Low on a delivery robot's left side, this cover hides the drive wheel and closes the gap between two bumpers. Sizes are in mm; x forward, y left, z up from the floor under the axle.

- The bumpers end at x -202 and x 157. At z 40 their outer face is 211 from the centre plane at the rear seam and 224 at the front one. In plan it follows the oval |(x + 1)/275|^3.8 + |y/232|^3.8 = 1, which is widest, 232, beside the axle. It leans in 1 degree; the skirt continues it.
- Lower edge: z 40.
- A hole of 6 diameter goes through the outer wall at x -190, z 62, along y.
- The body cover above ends 0.6 over the skirt. Its edge is at about z 64 from x -168 to 134, and rises to about z 81 at both ends.
- Fixing: M4 threads in a steel plate, underside at z 100, at (101, 211) and (-101, 211), reached only from below.
- The tyre is 170 across, its outer face is at y 205, and it moves 15 up and down.
- It meets shoes, trolleys and wet floors.
- 3,000 a year.

The skirt is a long, thin cover that has to match its neighbours' surface, so it is moulded in black ABS, which hides scuffs. The wall is 3 mm. Its top turns inward as a ledge that stiffens the strip; at the wheel this ledge stops at y 216, 11 mm outside the tyre.

The top edge steps with the body cover, low in the middle and high at both ends.

The plate is 37 mm above the ledge. Two hollow wells rise to it, each with a 2.5 mm floor that bears on its underside. A short M4 screw goes up inside each well, so the heads are hidden and no long screw is needed. The skirt comes off with these two screws.

Wells and wall taper the same way, and the mould opens upward without slides. A 6 mm hole near the rear end is drilled afterwards in a jig, as it runs across that direction.

The part in FreeCAD (millimetres):

```python
"""Skirt left."""

import math
import FreeCAD as App
import Part
from FreeCAD import Vector

Y = Vector(0, 1, 0)
Z = Vector(0, 0, 1)
SIDES = (1, -1)  # left, right
FAR = 400  # past every outer face
WALL = 3
DRAFT = 1
FULLNESS = 3.4  # exponent of the body's oval
SKIRT_TOP = [(-215, 80), (-190, 80, 20), (-168, 63, 30), (134, 63, 30), (156, 80)]
SURROUND_Z, SURROUND_SEAMS, SURROUND = (40, 80, 97), (-202, 157), (275, 231, 3.8)  # half length, half width, fullness
SURROUND_HOLE_D = 6
SKIRT_HOLE = (-190, 62)
PLATE_Z = 100
SKIRT_WELL = (101, 211)
WELL_FLOOR = 2.5


def tan(degrees):
    return math.tan(math.radians(degrees))


def polar(radius, degrees):
    return radius * math.cos(math.radians(degrees)), radius * math.sin(math.radians(degrees))


def shifted(points, dx=0, dy=0):
    return [(p[0] + dx, p[1] + dy, *p[2:]) for p in points]


def side_view(points, y0=-FAR, y1=FAR):
    """A prism across the robot, from corners (x, z) and rounded corners (x, z, radius)."""
    corners = [Vector(p[0], y0, p[1]) for p in points]
    runs, edges = [], []
    for k, p in enumerate(points):
        corner = corners[k]
        if len(p) == 2:
            runs.append((corner, corner, None))
        else:
            a = (corners[k - 1] - corner).normalize()
            b = (corners[(k + 1) % len(corners)] - corner).normalize()
            half = a.getAngle(b) / 2
            start, end = corner + a * (p[2] / math.tan(half)), corner + b * (p[2] / math.tan(half))
            middle = corner + (a + b).normalize() * (p[2] * (1 / math.sin(half) - 1))
            runs.append((start, end, Part.Arc(start, middle, end).toShape()))
    for (_, end, edge), (start, _, _) in zip(runs, runs[1:] + runs[:1]):
        if edge is not None:
            edges.append(edge)
        if (end - start).Length > 1e-6:
            edges.append(Part.makeLine(end, start))
    return Part.Face(Part.Wire(edges)).extrude(Y * (y1 - y0))


def rod(at, way, d, length, draft=0):
    """A cylinder, or a cone that widens along its way by the draft."""
    if draft:
        return Part.makeCone(d / 2, d / 2 + length * tan(draft), length, at, way)
    return Part.makeCylinder(d / 2, length, at, way)


def oval_radius(a, b, degrees, fullness=FULLNESS):
    c, s = polar(1, degrees)
    return (abs(c / a) ** fullness + abs(s / b) ** fullness) ** (-1 / fullness)


def oval(a, b, z=0, centre=0, fullness=FULLNESS, count=40):
    """A superellipse of half axes a and b, as a wire."""
    unit = [polar(oval_radius(1, 1, 360 * k / count, fullness), 360 * k / count) for k in range(count)]
    points = [Vector(centre + a * x, b * y, z) for x, y in unit]
    curve = Part.BSplineCurve()
    curve.interpolate(Points=points, PeriodicFlag=True, Parameters=[float(k) for k in range(count + 1)])
    return Part.Wire([curve.toShape()])


def oval_drum(a, b, z0, z1, lean=0, centre=0, fullness=FULLNESS):
    """An oval solid that measures a and b at z0, and leans in by so many degrees toward z1."""
    less = abs(z1 - z0) * tan(lean)
    ends = [oval(a - d, b - d, z, centre, fullness) for z, d in ((z0, 0), (z1, less))]
    return Part.makeLoft(ends, True, True)


def well(at, way, depth):
    """A screw well whose floor bears at this point: its body, and its hollow."""
    hollow = rod(at + way * WELL_FLOOR, way, 8.4, depth + 8, DRAFT).fuse(rod(at, way, 4.5, 4))
    return rod(at, way, 12.5, depth, DRAFT), hollow


def surround(inset=0, z0=SURROUND_Z[0], z1=SURROUND_Z[1]):
    """The form of the black base surround."""
    less = inset + (z0 - SURROUND_Z[0]) * tan(DRAFT)
    return oval_drum(SURROUND[0] - less, SURROUND[1] + 1 - less, z0, z1, DRAFT, -1, SURROUND[2])


def ledge_opening(ears):
    """What the surround's ledge leaves open, but for an ear at each screw well."""
    opening = Part.Face(oval(SURROUND[0] - 17, SURROUND[1] - 15, 20, centre=-1)).extrude(Z * 70)
    return opening.cut([Part.makeCylinder(15, 70, Vector(x, y, 20)) for x, y in ears])


def skirt_span():
    (low, ledge, _), (rear, front) = SURROUND_Z, SURROUND_SEAMS
    return side_view([(rear + 0.1, low - 1), (rear + 0.55, ledge + 2), (front - 0.55, ledge + 2), (front - 0.1, low - 1)], 0)


def under_skirt(inset=0):
    """All that lies under the skirts' stepped top."""
    return side_view(shifted([(-FAR, 80)] + SKIRT_TOP[1:] + [(FAR, 80)], 0, -inset) + [(FAR, 0), (-FAR, 0)])


def skirt_moulding():
    low, ledge, _ = SURROUND_Z
    ears = [(s * SKIRT_WELL[0], SKIRT_WELL[1]) for s in SIDES]
    wells = [well(Vector(x, y, PLATE_Z), -Z, PLATE_Z - SKIRT_TOP[2][1] + 1) for x, y in ears]
    skirt = surround(0, low, ledge + 2).common(under_skirt())
    skirt = skirt.cut(surround(WALL, low - 1).common(under_skirt(WALL)))
    skirt = skirt.cut(ledge_opening(ears))
    skirt = skirt.common(skirt_span())
    skirt = skirt.fuse([body for body, _ in wells]).removeSplitter()
    return skirt.cut([hollow for _, hollow in wells])


moulding = skirt_moulding()
hole = rod(Vector(SKIRT_HOLE[0], 0, SKIRT_HOLE[1]), Y, SURROUND_HOLE_D, FAR)

result = moulding.cut(hole).removeSplitter()
Part.show(result)
```
